On a small outdoor quadcopter, the aerial screws to a socket at the edge of a thin circuit board, and landings would tear the solder. This part props the socket from below, while a cover presses on it from above. The datum is the deck's top face, directly under the socket's axis. The barrel is 6.35 mm across, and its axis is 8.0 mm up at 16.9 mm behind the craft's centre, rising rearward by 8 degrees. The cover leaves a notch 6.8 mm wide for barrel and prop. The deck is 2 mm thick and has a cross slot from 20 to 22 mm behind the centre. A flange on the barrel begins at about 22.9 mm. In a hard landing the barrel pushes down with about 20 N. Five are needed a year.

The load is compression. The block is 4.4 mm long, but its rear lies over the slot, so only 2.5 mm stands on the deck: 20 N over 6.35 x 2.5 mm is 1.3 MPa on average. The middle of the load is just 0.3 mm ahead of the slot, so the pressure peaks at about 7 MPa on the slot's edge, still far below the 40 MPa or so at which ASA yields. Shape matters more than strength here, and a solid ASA print does it.

The block is as wide as the barrel, so it stands in the notch with 0.2 mm a side. Its top slopes at the barrel's 8 degrees and is hollowed to the barrel's radius. The cradle is about 1 mm deep, so the socket can't roll off sideways, yet it still lifts straight out with the board.

A tab 1.8 mm thick drops 1.8 mm into the deck's slot. It fixes the block fore and aft without glue, and stays above the deck's underside. Block and tab share one flat rear face, 21.9 mm behind the centre and clear of the flange. The print lies on that face and needs no supports.

The model, in FreeCAD:

```python
"""Antenna saddle. Stands in the cover's notch under the socket's barrel; its tab drops into the deck's first slot"""

import FreeCAD as App
import Part
from FreeCAD import Vector

DUCT_Z = 46
FLOOR_T = 3
FLOOR_TOP = DUCT_Z + FLOOR_T
M3_WASHER_T = 0.5
BOARD_T = 1.6
BOSS_H = 3.9
SPACER_H = 5
STANDOFF_H = 13
EYELET_L = 4.6
EYELET_FLANGE = 0.6
ESC_Z = FLOOR_TOP + BOSS_H
EYELET_Z = ESC_Z + BOARD_T + SPACER_H + EYELET_FLANGE
STANDOFF_Z = EYELET_Z + EYELET_L + M3_WASHER_T
DECK_Z = STANDOFF_Z + STANDOFF_H
DECK_T = 2
DECK_TOP = DECK_Z + DECK_T
SLOT_FIRST = 21
DECK_SLOT = 2
VTX_Z = 86.3
VTX_TILT = 8
VTX_REAR = 17
VTX_T = 1
SMA_X = 7.6
SMA_D = 6.35
SMA_L = 11
SADDLE_FRONT = 17.5
SADDLE_DROP = 2.2
VTX_PLACE = App.Placement(Vector(0, 0, VTX_Z), App.Rotation(Vector(1, 0, 0), VTX_TILT))
SMA_PLACE = VTX_PLACE * App.Placement(Vector(SMA_X, VTX_REAR, -VTX_T / 2), App.Rotation())

barrel = App.Placement(Vector(-SMA_X, 0, -DECK_TOP), App.Rotation()) * SMA_PLACE
rear = SLOT_FIRST + DECK_SLOT / 2 - 0.1
tab_l, tab_h = DECK_SLOT - 0.2, DECK_T - 0.2

block = Part.makeBox(SMA_D, rear - SADDLE_FRONT, 10, Vector(-SMA_D / 2, SADDLE_FRONT, 0))
tab = Part.makeBox(SMA_D, tab_l, tab_h, Vector(-SMA_D / 2, rear - tab_l, -tab_h))
above = Part.makeBox(2 * SMA_D, 2 * SMA_L, 10, Vector(-SMA_D, -SMA_L, -SADDLE_DROP))
socket = Part.makeCylinder(SMA_D / 2, 2 * SMA_L, Vector(0, -SMA_L, 0), Vector(0, 1, 0))

part = block.fuse(tab).removeSplitter()
part = part.cut(above.transformed(barrel.toMatrix()))
part = part.cut(socket.transformed(barrel.toMatrix()))

result = part.removeSplitter()
Part.show(result)
```
